A patrol robot's base frame is welded from steel box sections with 2 mm walls, too thin for a thread, yet ten M6 screws from above must hold in it: four for the body shell, four for the upper frame and two for a switch panel. With ten a robot we need 500 a year of one kind. The sections' tops are flat over 24 mm on the cross members and 32 mm on the rails, and each has a 9 mm hole under the screw. What is screwed on rests 8 mm above the section. The worst steady pull is about 505 N, when the robot is hoisted by its upper frame and hangs on two legs of the sling. The frame is powder coated and stands in the wet.

Ten places share one pad, so the narrowest decides its width: 22 mm stays on the cross members' 24 mm flat. Along the section it is 30 mm, and on the rails it is simply turned the same way. It is S235 flat bar, sawn to length and welded down.

At 8 mm high it gives an M6 more than one diameter of thread, ample for 505 N, and lifts each joint clear of the weld beads on the section. The single hole in the middle is tapped right through, and the 9 mm hole below lets the tap and the screw's end run out.

I tap after welding. The screws then need no rivet nuts, which can turn in a thin wall when they are undone often.

CAD program (CadQuery, mm):

```python
"""Screw pad."""

import cadquery as cq

SCREW_PAD = (22, 30, 8)
SCREW_PAD_HOLES = [(0, 0)]
SCREW_PAD_HOLE_DIAMETER = 6

result = (
    cq.Workplane("XY")
    .box(*SCREW_PAD, centered=(True, True, False))
    .faces(">Z")
    .workplane(origin=(0, 0, SCREW_PAD[2]))
    .pushPoints(SCREW_PAD_HOLES)
    .hole(SCREW_PAD_HOLE_DIAMETER)
)
```
